A pipette channel slides 2.2 mm upward against a spring while its tip is loaded, and this part keeps the channel's O-ring in place, takes the spring and guides the channel's upper end. Measured from the rim of the channel's 6 mm cup, the cup's bore is 3.8 mm wide and 2.95 mm deep, and the O-ring, of 1 mm cord, lies below in a 2.8 mm gland between 4.5 and 3.5 mm deep, round a 1.05 mm piston that runs through everything. A spring of 3.5 mm inside and 4.5 mm outside diameter stands from 1.2 mm above the rim and presses with 3.3 to 6.4 N, a block has a stop face round a 4.8 mm pocket at 3.4 mm and a 3.3 mm guide hole from 8.7 to 10.3 mm, and a tip forced on by hand brings 20 N; the part must come out for a new seal and stand an autoclave at 121 °C, and 48,000 a year are needed.

Left free, the O-ring would shuttle with the piston and spoil small volumes. A lip 2 mm across therefore reaches down to 3.5 mm and nips the ring's crown. It is narrower than the 2.8 mm gland, so the rubber has room round it to swell.

The plug above the lip is 3.86 mm across, a 0.06 mm press in the cup. It ends 0.2 mm short of the bore's step, so the flange always seats on the rim. The spring pushes the same way and keeps it there. Under the flange's edge a gap of 0.3 mm lets a blade pry it out.

The flange is 6 mm across, wider than the 4.8 mm pocket, so it is also the stop. Of 20 N the spring takes 6.4 N, and the rest bears on 10 mm²: 1.4 MPa.

A sleeve of 3.3 mm, slightly tapered, centres the spring and runs in the block's hole, long enough to stay in it at rest. PVDF stands the autoclave, and the injection mould parts at the flange.

CAD program (build123d, mm):

```python
"""Seal retainer. Pressed into the cup, with its lip on the seal and a gap to pry at; its sleeve runs in the block"""

from build123d import *

CUP_D, CUP_H, CUP_BORE = 6, 6.1, 3.8
GLAND_H = 1
GLAND_DEPTH = 4.5
RETAINER_H, RETAINER_FLANGE, SLEEVE_D = 2.75, 1.2, 3.3
LIP_D = 2  # the retainer nips only the seal's crown; the rubber swells into the room round this lip
PLATE_Y = 11.1
PLATE_T = 2
CUP_Y = PLATE_Y + PLATE_T
DECK_Y = 27.9
DECK_T = 1.6
BLOCK_TOP_Y = DECK_Y + DECK_T


def turned(*points):
    """A solid of revolution about Z, from (radius, z) points."""
    with BuildPart() as part:
        with BuildSketch(Plane.XZ):
            Polygon(*points, align=None)
        revolve(axis=Axis.Z)
    return part.part


r, nose, top = CUP_BORE / 2 + 0.03, GLAND_H - GLAND_DEPTH, BLOCK_TOP_Y - CUP_Y - CUP_H

result = turned((0.6, nose), (LIP_D / 2, nose), (LIP_D / 2 + 0.15, -RETAINER_H), (r - 0.2, -RETAINER_H), (r, 0.4 - RETAINER_H), (r, 0), (CUP_D / 2 - 0.5, 0), (CUP_D / 2 - 0.5, 0.3),
              (CUP_D / 2, 0.3), (CUP_D / 2, RETAINER_FLANGE), (SLEEVE_D / 2, RETAINER_FLANGE), (SLEEVE_D / 2 - 0.08, top), (0.9, top), (0.73, top - 0.4))
```
